A gear unit's input hub slides onto a keyed motor shaft and must be clamped endwise against the shaft's shoulder, so that it can't rock on its key when the motor reverses. The hub is 27.5 mm long from that shoulder to the floor of a Ø21 recess, the shaft ends 27 mm from the shoulder with an M4 thread 12 mm deep, and it turns at 3,000 rpm. Each robot has two such joints, with 14 mm and 11 mm shafts, and one part should serve both: 3,000 a year.

The shaft ends 0.5 mm short of the recess's floor. A plain thick washer under the end screw therefore bears on the hub and never on the shaft, and the whole pull of the screw clamps the hub.

The outside is Ø19. That drops into the Ø21 recess with 1 mm all round and covers a ring 2.5 mm wide on the 14 mm shaft's hub and 4 mm wide on the other, so one size does for both. The bore is 4.5 mm for the M4 screw, and 3 mm of thickness keeps the washer from dishing into the gap.

It is turned from C45 steel bar and parted off. The faced side goes against the hub, because a face that runs true clamps evenly. Blackening is enough protection in there.

The model, in OpenSCAD:

```openscad
// Retainer.

$fn = 96;

eps = 0.01;

clear_m4 = 4.5;
retainer_d = 19;
retainer_t = 3;

difference() {
    cylinder(d = retainer_d, h = retainer_t);
    translate([0, 0, -eps])
        cylinder(d = clear_m4, h = retainer_t + 2 * eps);
}
```
